We need the upright that carries the workhead of a bevel gear cutting machine.

Coordinates: x along the work axis, away from the cutter, from the spindle nose; y across from that axis; z up from the swivel's top. The work axis is at z = 350.

The swivel's top spans y = -450 to 130. It has T-slots 18 at y = -400 and 80, and a 70 mm channel at y = -110. In the channel a Tr24 x 5 screw, 35 mm down, shifts the column 300 mm along x.

The workhead's saddle, 340 x 460 mm, slides 60 mm up and down on an upright face at y = -170, centred on x = 280 and, at mid-travel, on z = 350. It needs two T-slots 18, 260 mm apart, and between them a 70 mm channel for its own screw.

A 16 mm stop pin in the swivel stands 12 mm up into the foot at y = 0; as the column shifts, it passes from x = 130 to x = 430. A like pin in the upright face, at x = 205 and z = 250, limits the saddle. The T-nuts under the foot reach 5 mm up into it with tongues 17.6 mm wide. With the saddle at its lowest, a screw head of the workhead's worm cap, 18 mm across, comes down to z = 42 at x = 480, y = -212.

Workhead and work weigh about 590 kg. The cut adds 5 kN, up to 250 mm off the axis. Stiffness decides tooth quality. Oil and chips; 30 a year.

This is a hollow post on a broad foot, cast in GJL-300 from a foam pattern. That allows the closed box without draft, and the iron makes good scraped slideways.

The foot is 440 x 560 x 45 mm. Four M16 screws near its corners clamp it to the swivel's slots. A tongue 69.95 mm wide guides it in the channel, and the screw's nut is let into that tongue.

The post is 340 mm wide, like the saddle, and 260 mm deep, with walls of 24 mm. The slotted front is thicker, leaving 20 mm of iron behind the 60 mm deep channel.

Just above the foot the face is cut back for the milling cutters to run out. That leaves a box of 340 x 200 mm, the weakest section: (5.8 kN x 0.33 m + 5 kN x 0.61 m) / 1.3 million mm³ is about 4 MPa. The size therefore serves stiffness.

Two windows in the back empty the sand and take a sling. They also let in oil and chips, which without a drain would stand 75 mm deep on the foot. A 20 mm hole is therefore cast through the back wall, 2 mm into the foot's top, so that no puddle stays. It takes 20 mm of the back wall's 340 mm, and the weakest section keeps its 1.3 million mm³. Chips too big for the hole are raked out through the lower window.

The part in build123d (millimetres):

```python
"""Column. Here z counts from the floor, 880 below the swivel's top."""

import math
from build123d import *

CUT = Mode.SUBTRACT
LOW = (Align.CENTER, Align.CENTER, Align.MIN)
RIGHT = (1, 0, 0)
BACK = (0, 1, 0)


class Screws:  # a place is the seat of a head, its z toward the head; the thread begins grip below it
    def __init__(self, d, length, grip, places):
        self.d, self.length, self.grip, self.places = d, length, grip, places

    def __iter__(self):
        return iter((self.d, self.length, self.grip, self.places))

    def placed(self, places):
        return Screws(self.d, self.length, self.grip, places)


class Holes:  # a place is a hole's mouth, its z looking out; mouth is the thread there
    def __init__(self, d, depth, places, mouth=None):
        self.d, self.depth, self.places, self.mouth = d, depth, places, mouth

    def __iter__(self):
        return iter((self.d, self.depth, self.places, self.mouth))

    def placed(self, places):
        return Holes(self.d, self.depth, places, self.mouth)


class Thread:
    def __init__(self, d, pitch, depth):
        self.d, self.pitch, self.depth = d, pitch, depth


def facing(at, way, across=None):
    """A frame whose z looks along way; on an upright face its y points up."""
    across = across or (RIGHT if abs(way[2]) > 0.9 else (-way[1], way[0], 0))
    return Plane(at, across, way).location


def grid_of(xs, ys, z, turn=Rot()):
    return [Pos(x, y, z) * turn for x in xs for y in ys]


def both(half, about=0):
    return about - half, about + half


def moved(frame, screws):
    return screws.placed([frame * place for place in screws.places])


def pin_holes(d, depth, pins):
    """Reamed holes that grip pins; a pin's place is its lower end."""
    return Holes(d - PIN_FIT, depth, [pin * Pos(0, 0, depth) for pin in pins])


PLAY = 0.05  # running and sliding fits
PIN_FIT = 0.02
PITCH = {4: 0.7, 5: 0.8, 6: 1, 8: 1.25, 10: 1.5, 12: 1.75, 16: 2, 20: 2.5, 24: 3}
CLEAR = {4: 4.5, 5: 5.5, 6: 6.6, 8: 9, 10: 11, 12: 13.5, 16: 17.5, 20: 22, 24: 26}
CAP_HEAD = {4: (7, 3), 5: (8.5, 4), 6: (10, 5), 8: (13, 6), 10: (16, 8), 12: (18, 10), 16: (24, 14), 20: (30, 17), 24: (36, 19)}  # ISO 4762: head, key
STOP_PIN, STOP_PIN_LENGTH, STOP_PIN_OUT = 16, 40, 12
STOP_PIN_SUNK, STOP_SLOT = STOP_PIN_LENGTH - STOP_PIN_OUT, (STOP_PIN + 0.2, STOP_PIN_OUT + 1)  # the slot: width, depth
M10X1 = Thread(10, 1, 11)
TICK = (1.2, 0.3)
AXIS_HEIGHT = 1230
MOUNTING_RANGE = (60, 360)
OFFSET_RANGE = (-60, 60)  # hypoid offset, for pinions of either hand
T_SLOT = [(-9, 1), (-9, -18), (-15.5, -18), (-15.5, -31), (15.5, -31), (15.5, -18), (9, -18), (9, 1)]  # T-slot 18
SWIVEL_TOP = 880
CLAMP_GRIP = 45
T_TONGUE = 17.6
TONGUE_POCKET, TONGUE_POCKET_DEPTH = ((42, T_TONGUE + 0.1), 6), 7
CHANNEL_WIDTH, CHANNEL_DEPTH, TONGUE, SCREW_SUNK = 70, 60, 10, 35  # both hand slides run on a tongue in the channel of their screw
HAND_D = 24
HAND_LEAD = 5
HAND_BEARING = 24
HAND_NUT, HAND_NUT_SUNK, HAND_NUT_INSET = (66, 50, 60), 5, 50  # it is let so deep into the tongue, its middle so far from the tongue's end
HAND_NUT_TOP = SCREW_SUNK - TONGUE + HAND_NUT_SUNK
HAND_NUT_SEAT = (both(CHANNEL_WIDTH / 2 + TONGUE), (HAND_NUT_TOP - HAND_NUT_SUNK, HAND_NUT_TOP), both((HAND_NUT[2] + PLAY) / 2))
HAND_BRACKET_SCREWS = Screws(12, 45, HAND_BEARING, grid_of(both(52), [0], HAND_BEARING))
HAND_NUT_SCREWS = Screws(10, 65, CLAMP_GRIP + TONGUE - HAND_NUT_SUNK, [facing((x, SCREW_SUNK + CLAMP_GRIP, 0), BACK) for x in both(23)])
HAND_NUT_GREASE = Holes(6, SCREW_SUNK + CLAMP_GRIP - HAND_D / 2 + 3, [facing((0, SCREW_SUNK + CLAMP_GRIP, 0), BACK)], M10X1)
COLUMN_FOOT_X, COLUMN_FOOT_Y, COLUMN_X, COLUMN_Y, COLUMN_TOP = (60, 500), (-440, 120), (110, 450), (-430, -170), 1570
COLUMN_SLOTS, COLUMN_CHANNEL = (-400, 80), -110
CAP_RECESS = (64, 12)  # in the column's foot, for a screw head of the work worm's cap at the lowest offset: diameter, depth
COLUMN_CLAMPS = Screws(16, 70, CLAMP_GRIP, grid_of((COLUMN_FOOT_X[0] + 24, COLUMN_FOOT_X[1] - 24), COLUMN_SLOTS, SWIVEL_TOP + CLAMP_GRIP))
COLUMN_NUT_AT = facing((COLUMN_FOOT_X[1] - HAND_NUT_INSET, COLUMN_CHANNEL, SWIVEL_TOP - SCREW_SUNK), RIGHT)
COLUMN_STOP = Pos(490, 0, SWIVEL_TOP + STOP_PIN_OUT - STOP_PIN_LENGTH)
SADDLE_HALF, HEAD_SLOTS, HEAD_CHANNEL = 230, (COLUMN_X[0] + 40, COLUMN_X[1] - 40), sum(COLUMN_X) / 2
HEAD_SCREW_AT = Pos(HEAD_CHANNEL, COLUMN_Y[1] - SCREW_SUNK, COLUMN_TOP)
HEAD_STOP = facing((205, COLUMN_Y[1] + STOP_PIN_OUT - STOP_PIN_LENGTH, AXIS_HEIGHT - 100), BACK)
HEAD_WAYS = (HEAD_SCREW_AT, [x - HEAD_CHANNEL for x in HEAD_SLOTS], COLUMN_TOP - SWIVEL_TOP - CLAMP_GRIP - 40)
OFFSET_SCALE = ([facing((COLUMN_X[0] + 2, COLUMN_Y[1], AXIS_HEIGHT + SADDLE_HALF + z), BACK) for z in range(OFFSET_RANGE[0], OFFSET_RANGE[1] + 1, HAND_LEAD)], (14, 8), 2)  # read at the saddle's edge
WORK_WORM_SET = (4, 90, 64)
WORK_WHEEL_AT = 560
WORK_WORM_AT = facing((-(WORK_WORM_SET[0] * WORK_WORM_SET[1] + WORK_WORM_SET[2]) / 2, 0, WORK_WHEEL_AT), BACK, RIGHT)


def block(x, y, z, mode=Mode.ADD, r=0, along=Axis.Z):
    """A box between limits, its edges along one axis rounded."""
    box = Solid.make_box(abs(x[1] - x[0]), abs(y[1] - y[0]), abs(z[1] - z[0]), Plane((min(x), min(y), min(z))))
    add(box.fillet(r, box.edges().filter_by(along)) if r else box, mode=mode)


def rod(d, z, mode=Mode.ADD, at=(Pos(),)):
    """A cylinder between two heights, at each of the places."""
    with Locations(*[place * Pos(0, 0, min(z)) for place in at]):
        Cylinder(d / 2, abs(z[1] - z[0]), align=LOW, mode=mode)


def outline(points, radii=()):
    """A face from its corners; radii are (corner, radius)."""
    area = sum(a[0] * b[1] - a[1] * b[0] for a, b in zip(points, [*points[1:], points[0]]))
    face = Face(Wire.make_polygon([Vector(*p) for p in (points if area > 0 else points[::-1])]))
    for corner, radius in radii:
        face = face.fillet_2d(radius, [face.vertices().sort_by_distance((*corner, 0))[0]])
    return face


def rounded(*points):
    """A face from corners (x, y) or (x, y, radius)."""
    return outline([p[:2] for p in points], [(p[:2], p[2]) for p in points if len(p) > 2])


def prism(sketch, z, mode=Mode.ADD, on=Plane.XY):
    """Extrudes a sketch between two heights over a plane."""
    extrude(on.offset(min(z)) * sketch, abs(z[1] - z[0]), dir=on.z_dir, mode=mode)


def revolved(points):
    return Solid.revolve(Plane.XZ * outline([(d / 2, z) for d, z in points]), 360, Axis.Z)


def spun(points, mode=Mode.ADD, at=(Pos(),)):
    """Revolves a section of (diameter, z) about z."""
    solid = revolved(points)
    add([place * solid for place in at], mode=mode)


def turned(start, *steps, mode=Mode.ADD, at=(Pos(),), lead=0):
    """A stepped shaft or bore from z = start; each step is (diameter, z at which it ends); lead chamfers both ends."""
    points, z = [], start
    for d, end in steps:
        points, z = points + [(d, z), (d, end)], end
    if lead:
        inset, run = 2 * lead * (1 if mode == Mode.ADD else -1), math.copysign(lead, z - start)
        points = [(steps[0][0] - inset, start), (steps[0][0], start + run), *points[1:-1], (steps[-1][0], z - run), (steps[-1][0] - inset, z)]
    spun([(0, start), *points, (0, z)], mode, at)


def core_of(d, pitch):
    """The stock drill for a thread's core hole."""
    return round(d - pitch, 1) if d - pitch <= 13 else round(2 * (d - pitch)) / 2


def drill(screws, sunk=0):
    """Clearance holes, with counterbores that reach sunk above the heads' seats."""
    steps = [(CLEAR[screws.d], 0)] + [(CAP_HEAD[screws.d][0] + 2, sunk)] * bool(sunk)
    turned(-screws.grip, *steps, mode=CUT, at=screws.places)


def tap(*sets):
    """Tapped holes two pitches past the tips, their core holes three pitches further."""
    holes = []
    for d, length, grip, places in sets:
        core, deep, deeper = core_of(d, PITCH[d]), -length - 2 * PITCH[d], -length - 5 * PITCH[d]
        hole = revolved([(0, deeper), (core, deeper), (core, deep), (d, deep), (d, -grip), (0, -grip)])
        holes += [place * hole for place in places]
    add(holes, mode=CUT)


def drilled(*sets):
    """Plain holes and ports; a port's core hole goes three pitches past its thread."""
    holes = []
    for d, depth, places, mouth in sets:
        steps = [(mouth.d, mouth.depth), (core_of(mouth.d, mouth.pitch), mouth.depth + 3 * mouth.pitch)] if mouth else []
        with BuildPart(mode=Mode.PRIVATE) as hole:
            for size, deep in [*steps, (d, depth)]:
                rod(size, (-min(deep, depth), 0))
        holes += [place * hole.part for place in places]
    add(holes, mode=CUT)


def plate_outline(size, radius):
    return rounded(*[(x * size[0] / 2, y * size[1] / 2, radius) for x, y in ((-1, -1), (1, -1), (1, 1), (-1, 1))])


def corners_of(x, y, radius):
    return [(x[0], y[0], radius), (x[1], y[0], radius), (x[1], y[1], radius), (x[0], y[1], radius)]


def stop_slot(span):
    """The groove in which a stop pin allows that travel along x."""
    with BuildSketch(mode=Mode.PRIVATE) as sketch:
        SlotCenterToCenter(span[1] - span[0], STOP_SLOT[0])
    return sketch.sketch


def engrave(places, long=(14, 8), every=5, width=TICK[0]):
    """Scale ticks, each from its place toward -x."""
    depth = TICK[1]
    add([place * Solid.make_box(long[k % every > 0], width, 1, Plane((-long[k % every > 0], -width / 2, -depth))) for k, place in enumerate(places)], mode=CUT)


def hand_slide_sections(slots):
    """The channel and the T-slots of a hand slide, in its screw's frame."""
    channel = [corner[:2] for corner in corners_of(both(CHANNEL_WIDTH / 2), (-CHANNEL_DEPTH, 1), 0)]
    return [[(across + x, SCREW_SUNK + y) for x, y in section] for across, section in [(0, channel), *[(slot, T_SLOT) for slot in slots]]]


def hand_slide_ways(screw_at, slots, length):
    for section in hand_slide_sections(slots):
        prism(outline(section), (-length, 0), CUT, Plane(screw_at))
    tap(moved(screw_at, HAND_BRACKET_SCREWS))


def nut_seat(at):
    """The slot across a hand slide's tongue that takes the thrust of its nut, and the holes for the nut's screws."""
    across, depth, along = HAND_NUT_SEAT
    prism(outline([corner[:2] for corner in corners_of(across, depth, 0)]), along, CUT, Plane(at))
    drill(moved(at, HAND_NUT_SCREWS))


def clamp_seats(screws):
    """Holes for the clamp screws, and pockets for the T-nuts' tongues."""
    for place in screws.places:
        prism(plate_outline(*TONGUE_POCKET), (-CLAMP_GRIP, TONGUE_POCKET_DEPTH - CLAMP_GRIP), CUT, Plane(place))
    drill(screws)


def column_casting():
    deck = SWIVEL_TOP + CLAMP_GRIP
    with BuildPart() as column:
        block(COLUMN_FOOT_X, COLUMN_FOOT_Y, (SWIVEL_TOP, deck), r=12)
        block(COLUMN_FOOT_X, both((CHANNEL_WIDTH - PLAY) / 2, COLUMN_CHANNEL), (SWIVEL_TOP - TONGUE, SWIVEL_TOP))
        prism(rounded((COLUMN_X[0], COLUMN_Y[0], 40), (COLUMN_X[1], COLUMN_Y[0], 40), (COLUMN_X[1], COLUMN_Y[1]), (COLUMN_X[0], COLUMN_Y[1])), (deck, COLUMN_TOP))
        block((COLUMN_X[0] + 24, COLUMN_X[1] - 24), (COLUMN_Y[0] + 24, COLUMN_Y[1] - CHANNEL_DEPTH - 20), (deck, COLUMN_TOP - 24), CUT, r=16)
        for x in both(104, HEAD_CHANNEL):  # the wall is thinner beside the channel
            block(both(42, x), (COLUMN_Y[0] + 24, COLUMN_Y[1] - 48), (deck + 80, COLUMN_TOP - 24), CUT, r=16)
        for z in (1090, 1400):  # core holes, which also take a sling
            block(both(80, HEAD_CHANNEL), both(40, COLUMN_Y[0]), both(90, z), CUT, r=50, along=Axis.Y)
        rod(20, (-11, 30), CUT, [facing((HEAD_CHANNEL, COLUMN_Y[0], deck + 8), BACK)])  # drains the post; sunk 2 into the foot, so that no puddle stays
        block(COLUMN_X, (COLUMN_Y[1] - CHANNEL_DEPTH, COLUMN_Y[1] + 30), (deck + 4, deck + 50), CUT, r=12, along=Axis.X)  # the cutters run out here
        rod(CAP_RECESS[0], (deck - CAP_RECESS[1], deck), CUT, [Pos(COLUMN_FOOT_X[1] - 8, WORK_WORM_AT.position.X)])
    return column.part


with BuildPart() as column:
    add(column_casting())
    hand_slide_ways(*HEAD_WAYS)
    prism(Pos(COLUMN_STOP.position.X - sum(MOUNTING_RANGE) / 2, 0) * stop_slot(MOUNTING_RANGE), (SWIVEL_TOP, SWIVEL_TOP + STOP_SLOT[1]), CUT)
    drilled(pin_holes(STOP_PIN, STOP_PIN_SUNK, [HEAD_STOP]), moved(COLUMN_NUT_AT, HAND_NUT_GREASE))
    clamp_seats(COLUMN_CLAMPS)
    nut_seat(COLUMN_NUT_AT)
    engrave(*OFFSET_SCALE)

result = column.part
```
